A small table carries a hanging demonstration robot. This is the leg at the right-hand end of the front and of the back, each seen from outside; 20 are needed a year.

Datum: inner face x = 0, outer edge y = 0, floor z = 0.
- An apron, 80 mm high with its lower edge at z = 305, butts on the inner face. Its centreline is at y = 13.
- A side rail, 15 mm thick and 80 mm high at the same level, fills x = 0 to 15. Its end stands at y = 80.
- Both are joined by glued beech pins, 6 mm across and 25 long, at z = 321 and 353. The apron's holes are 17 mm deep, the rail's 13.5.
- The leg may stand up to 20 mm above the table's surface at z = 385.
- Load: 20 N down, and 1 N sideways at the apron with less than 0.1 mm of sway.
- Dry rooms; it is seen from all sides.

The weight is nothing for wood, so sway and the joints decide. A planed pine board of 15 × 80 mm fits flush with the rail and reaches its end. Taken as a free cantilever up to the apron, it sways 1 × 305³/(3 × 10,000 × 22,500) = 0.04 mm across its thin side.

It is sawn to 396 mm, which leaves it 11 mm above the table's surface. The four pin holes are drilled in a jig. The two in the inner face are 10 mm deep: with the apron's 17 mm that gives the 25 mm pin 2 mm for glue, and 5 mm of wood stays behind it. The two in the edge are 13.5 mm deep, for the same 2 mm. A tinted oil finishes the surface.

The part in CadQuery (millimetres):

```python
"""Right leg."""

import cadquery as cq

SHOULDER_Z = 335  # shoulder axes above the floor
BRACKET_H = 50
TABLE_Z = SHOULDER_Z + BRACKET_H
LEG_T, LEG_W, LEG_H = 15, 80, 396
APRON_T, APRON_H, APRON_BACK = 18, 80, 4
DOWEL_D = 6
DOWEL_FACE = 10
DOWEL_HALF = 13.5
DOWEL_ZS = (16, 48)  # above the aprons' lower edge

# The leg's inner face lies on x = 0, its outer edge on y = 0.
zs = [TABLE_Z - APRON_H + z for z in DOWEL_ZS]

face_holes = (
    cq.Workplane("YZ")
    .pushPoints([(APRON_BACK + APRON_T / 2, z) for z in zs])
    .circle(DOWEL_D / 2)
    .extrude(DOWEL_FACE)
)
edge_holes = (
    cq.Workplane("XZ", origin=(0, LEG_W, 0))
    .pushPoints([(LEG_T / 2, z) for z in zs])
    .circle(DOWEL_D / 2)
    .extrude(DOWEL_HALF)
)

leg = (
    cq.Workplane("XY")
    .box(LEG_T, LEG_W, LEG_H, centered=False)
    .cut(face_holes)
    .cut(edge_holes)
)

result = leg
```
